This part houses the left battery of an unmanned aircraft, which the crew pushes in from behind by hand. Datum: the aircraft's centre, on top of the frame plate; x forward, y left.
- Pack: 258 × 88 × 63 mm, 2.95 kg, upright corners cut by 10 mm, long edges rounded by 10 mm. Its middle is at y = 99 and its front face at x = 119 when home.
- A power socket with floating contacts meets the pack's front at z = 35. Its nose, 38.4 × 16.4 mm with the two upper corners cut by 5 mm, enters a recess of 40 × 18 mm in the pack. Its two M3 screws sit 16 mm above and below. The pack must be in line before the contacts take any force.
- M4 threads under the plate: (±75, 112) and (±110, 76).
- M5 screw heads, 9.5 mm wide and 2.75 mm high, stand on the plate at (±70.4, 70.4) and (±108.6, 108.6).
- A deck rests at z = 73, with M3 screws at (±52, 71) and (±52, 127).
- Cooling air must reach the pack.
- 40 a year.

A closed sleeve guides the pack on all four sides and carries the deck as well. Printed in PA12 it is one piece, with 2 mm walls and a 3.5 mm floor.

The pack has 0.5 mm of play on each side, so something must centre it at the end of its travel. The sleeve's front corners are slanted to match the pack's cut corners. The pack wedges into them and stops with its front face still 0.5 mm off the end wall, and the socket never serves as the stop.

The M4 screws are countersunk and sit 0.5 mm below the floor, so the pack slides over them. Holes of 11 mm clear the M5 heads. Windows in sides, floor and top let air in, and those in the top also let a screwdriver reach the floor. Four bosses, 4 mm high, lift the deck to its height and hold its threaded inserts, and a 3 mm pad in front takes the socket.

The model, in CadQuery:

```python
"""Left tray."""

import math
import cadquery as cq

ARM_Z = 223                                   # middle plane of the arms
FORK_XY = 250
STEM_ANGLES = (45, 135, 225, 315)
HEX_AF = 28
STEM_L = 260
STEM_SEAM = 9
FORK_R = FORK_XY * math.sqrt(2)
STEM_START = FORK_R - STEM_SEAM - STEM_L
ROOT_SCREWS = (15, 69)                        # from the stem's inner end
POST_D = 10
UPPER_T = 3
UPPER_LOW = ARM_Z + HEX_AF / 2
UPPER_TOP = UPPER_LOW + UPPER_T
TRAY_SCREWS = [(sx * x, y) for x, y in ((75, 112), (110, 76)) for sx in (1, -1)]
PACK, PACK_Y, PACK_FRONT, PACK_PLAY = (258, 88, 63), 99, 119, 0.5
PACK_R, PACK_CORNER = 10, 10                  # its long edges; its cut corners, of which the front ones seat in the tray
TRAY_REAR, TRAY_WALL, TRAY_FLOOR, TRAY_END, TRAY_CORNER, TRAY_LOW_R, SOCKET_PAD, TRAY_SUNK = -124, 2, 3.5, 5, 13, 6, 3, 0.5
PACK_Z = UPPER_TOP + TRAY_FLOOR
TRAY_H = TRAY_FLOOR + PACK[2] + PACK_PLAY + TRAY_WALL
PLUG = (8, 40, 18)
PLUG_EAR = 16
PLUG_KEY = 5
PLUG_PLAY = 0.8
DECK_BOSS = 4
DECK_SCREW = (52, 28)
CLEAR = {2.5: 2.9, 3: 3.4, 4: 4.5, 5: 5.5}    # clearance holes
SIDES = (1, -1)
ROOT_POINTS = [((STEM_START + x) * math.cos(math.radians(a)), (STEM_START + x) * math.sin(math.radians(a))) for a in STEM_ANGLES for x in ROOT_SCREWS]


def corners(x, y, cx=0, cy=0):
    return [(cx + sx * x, cy + sy * y) for sx in SIDES for sy in SIDES]


PACK_MID = PACK_Z + PACK[2] / 2
DECK_POINTS = [p for s in SIDES for p in corners(*DECK_SCREW, 0, s * PACK_Y)]
TRAY_FRONT = PACK_FRONT + TRAY_END
SOCKET_X = TRAY_FRONT + SOCKET_PAD


def plug_section(seat, grow, depth):
    return (
        seat.rect(PLUG[1] + 2 * grow, PLUG[2] + 2 * grow)
        .extrude(depth)
        .edges("|X and >Z").chamfer(PLUG_KEY)
    )


def sleeve(inset, low, high, front, corner):
    """The tray's outside, or the room in it: a rounded section, with the front corners cut."""
    width = PACK[1] + 2 * (PACK_PLAY + TRAY_WALL - inset)
    plan = (
        cq.Workplane("XY", origin=(TRAY_REAR, PACK_Y, 0))
        .box(front - TRAY_REAR, width, high, centered=(False, True, False))
        .edges("|Z and >X").chamfer(corner)
    )
    section = (
        cq.Workplane("XY", origin=(TRAY_REAR, PACK_Y, low))
        .box(front - TRAY_REAR, width, high - low, centered=(False, True, False))
        .edges("|X and >Z").fillet(PACK_R + PACK_PLAY + TRAY_WALL - inset)
        .edges("|X and <Z").fillet(TRAY_LOW_R - inset)
    )
    return plan.intersect(section)


def make_left_tray():
    """A sleeve for one pack, open to the rear, whose slanted front corners centre and stop it; it stands in the aircraft's x and y, on z = 0."""
    tray = sleeve(0, 0, TRAY_H, TRAY_FRONT, TRAY_CORNER).cut(
        sleeve(TRAY_WALL, TRAY_FLOOR, TRAY_H - TRAY_WALL, PACK_FRONT + PACK_PLAY, PACK_CORNER + 2 * PACK_PLAY)
    )
    mouth = tray.faces("<X").val().innerWires()[0]
    tray = tray.newObject(mouth.Edges()).chamfer(0.8)

    side_windows = (
        cq.Workplane("XZ", origin=(-8, 0, 31))
        .rarray(56, 1, 4, 1).rect(44, 38)
        .extrude(-150)
        .edges("|Y").fillet(8)
    )
    floor_window = (
        cq.Workplane("XY", origin=(0, PACK_Y, 0))
        .rect(84, 56).extrude(TRAY_FLOOR)
        .edges("|Z").fillet(8)
    )
    root_heads = (      # room for the root screws' heads
        cq.Workplane("XY")
        .pushPoints([p for p in ROOT_POINTS if p[1] > 0])
        .circle(5.5).extrude(TRAY_FLOOR)
    )
    tray = tray.cut(side_windows).cut(floor_window).cut(root_heads)

    # the top's windows let the driver through
    top = cq.Workplane("XY", origin=(0, 0, TRAY_H))
    middle_window = top.center(0, PACK_Y).rect(84, 56).extrude(-TRAY_WALL).edges("|Z").fillet(8)
    tray = tray.cut(middle_window)
    for x in (90, -92):
        end_window = (
            cq.Workplane("XY", origin=(x, PACK_Y, TRAY_H))
            .rect(52, 56).extrude(-TRAY_WALL)
            .edges("|Z").fillet(6)
        )
        tray = tray.cut(end_window)

    tray = (
        tray.copyWorkplane(cq.Workplane("XY", origin=(0, 0, TRAY_FLOOR - TRAY_SUNK)))
        .pushPoints(TRAY_SCREWS).circle(9 / 2).cutBlind(TRAY_SUNK)
        .pushPoints(TRAY_SCREWS).cskHole(CLEAR[4], 9, 90, TRAY_FLOOR)
    )
    tray = (
        tray.copyWorkplane(cq.Workplane("XY", origin=(0, 0, TRAY_H)))
        .pushPoints(DECK_POINTS[:4]).circle(POST_D / 2 - 0.5).extrude(DECK_BOSS)
        .copyWorkplane(cq.Workplane("XY", origin=(0, 0, TRAY_H + DECK_BOSS)))
        .pushPoints(DECK_POINTS[:4]).hole(4, DECK_BOSS + TRAY_WALL)
    )

    seat = cq.Plane(origin=(SOCKET_X, PACK_Y, PACK_MID - UPPER_TOP), xDir=(0, 1, 0), normal=(1, 0, 0))
    pad = (
        cq.Workplane(seat)
        .rect(PLUG[1] + 2 * TRAY_WALL, 2 * PLUG_EAR + 12)
        .extrude(-SOCKET_PAD)
        .edges("|X").fillet(6)
    )
    plug = plug_section(cq.Workplane(seat), 0.2 - PLUG_PLAY, PACK_FRONT - SOCKET_X)
    ear_screws = (
        cq.Workplane(seat)
        .pushPoints([(0, PLUG_EAR), (0, -PLUG_EAR)])
        .circle(4 / 2).extrude(-6)
    )
    return tray.union(pad).cut(plug).cut(ear_screws)


result = make_left_tray()
```
